- Covers a steel screw head in the sole of a pool cleaner, so that it can't scratch the liner.
- Hole: 12.6 mm diameter, open to the floor, in soft polyurethane. A groove 13.6 mm in diameter runs round it, centred 2.7 mm above the floor.
- The screw head comes down to 4.5 mm above the floor.
- It must stay clear of the floor while the sole slides, and hold against suction and rubbing grit.
- An owner prises it out with a screwdriver, through a 4 mm notch beside the hole, and pushes it back by thumb.
- Always in chlorinated water.
- Four to a cleaner: 200,000 a year.

Thumb pressure has to seat it and a screwdriver has to free it, so the plug holds by a soft ring in a groove. It is a 12.6 mm button in soft TPE with a rounded ring of 14.0 mm. In the 13.6 mm groove the ring is squeezed by 0.2 mm all round.

The ring's crest is 1.7 mm above the lower face, which puts that face 1 mm off the floor when the ring finds its groove. The plug is 3 mm high, so its top stays 0.5 mm below the screw head and nothing pushes it out.

The upper side is hollow above a 1.6 mm floor. The ring's crest lies only 0.1 mm above the top of that floor, which backs it, so as the ring passes the hole's edge it is the soft ring and the soft sole that give the 0.7 mm between them. The core holds the part by this hollow when the mould opens. The tool parts at the ring's crest, so the ring needs no slide.

The model, in CadQuery:

```python
"""Screw plug. Keeps a screw's head off the pool's liner; its ring is squeezed into a groove in the sole"""

import cadquery as cq

plug_d = 12.6
plug_height = 3
plug_ring = 0.7
plug_ring_z = 1.7

r, z = plug_d / 2, plug_ring_z
plug = (
    cq.Workplane("XZ")
    .polyline([
        (0, 0),
        (r - 0.05, 0),
        (r, z - 0.7),
        (r + plug_ring - 0.02, z - 0.3),
        (r + plug_ring, z),
        (r + plug_ring - 0.02, z + 0.3),
        (r - 0.5, plug_height),
        (r - 2, plug_height),
        (r - 2.2, 1.6),
        (0, 1.6),
    ])
    .close()
    .revolve(360, (0, 0, 0), (0, 1, 0))
)

result = plug
```
